A lift-out access panel of about 4 kg closes the lower right side of a wafer sorter, and the rail behind its foot has to receive one of its pegs while tying together two stainless posts that stand 532 mm apart. Measured from the front post's rear face, the top of the base frame and the panel's inner surface, the peg's axis lies 80 mm back and 25 mm down; the peg is 10 mm thick as far as a shoulder 28.5 mm in, where it must stop the panel flush with the cabinet, then 6 mm thick, and its tip lies 17.5 mm beyond the shoulder. Two more pegs enter another welded rail at the same moment, yet the panel's whole weight, 40 N, may hang on this one; 20 rails a year go into cleanrooms at 20 to 25 °C.

The rail is a frame member first and a socket for one peg second. It is 50 mm square 304 stainless tube with a 3 mm wall, sawn to 532 mm and welded between the posts.

The peg needs only a hole in the outer wall, as the tube is hollow behind it: the tip ends 17.5 mm in, and the far wall begins at 47 mm. The hole is 6.8 mm. That leaves 0.4 mm all round the 6 mm peg, so that three pegs find their holes in two welded rails, and still gives the 10 mm shoulder a rim of 1.6 mm to stop against. If the whole panel hangs here, the peg bears on the wall with 40 / (6 × 3) = 2.2 MPa.

A 3 mm hole in the underside, 40 mm from the front end, drains the tube after pickling; the peg's hole, at half height, would leave liquid inside.

The model, in OpenSCAD:

```openscad
// Peg rail. x runs outward from the tube's middle, z up from the top of the base frame,
// and y back from the front post's front face, 80 mm ahead of the rail's front end.

$fn = 96;

TUBE = 50;
WALL = 3;
TUBE_R = 5;
FRONT_POST_YS = [0, 80];
MID_POST_YS = [612, 732];
VENT = 3;
PEG_YS = [160, 532];
PEG_HOLE = 6.8;
eps = 0.01;

module rounded_square(size, radius) {
    offset(r = radius) offset(delta = -radius) square(size, center = true);
}

module box_tube(length, radius = TUBE_R, wall = WALL) {
    linear_extrude(length)
        difference() {
            rounded_square(TUBE, radius);
            rounded_square(TUBE - 2 * wall, radius - wall);
        }
}

// Cuts a hole of the given depth from the origin up along z.
module bore(d, depth) {
    translate([0, 0, -eps]) cylinder(d = d, h = depth + 2 * eps);
}

// A rail along y with its top on z = 0.
module cross_rail(ys, radius = TUBE_R, wall = WALL) {
    difference() {
        translate([0, ys[1], -TUBE / 2])
            rotate([90, 0, 0])
                box_tube(ys[1] - ys[0], radius, wall);
        translate([0, ys[0] + 40, -TUBE]) bore(VENT, wall);
    }
}

difference() {
    cross_rail([FRONT_POST_YS[1], MID_POST_YS[0]]);
    translate([TUBE / 2, PEG_YS[0], -TUBE / 2])
        rotate([0, -90, 0])
            bore(PEG_HOLE, WALL);
}
```
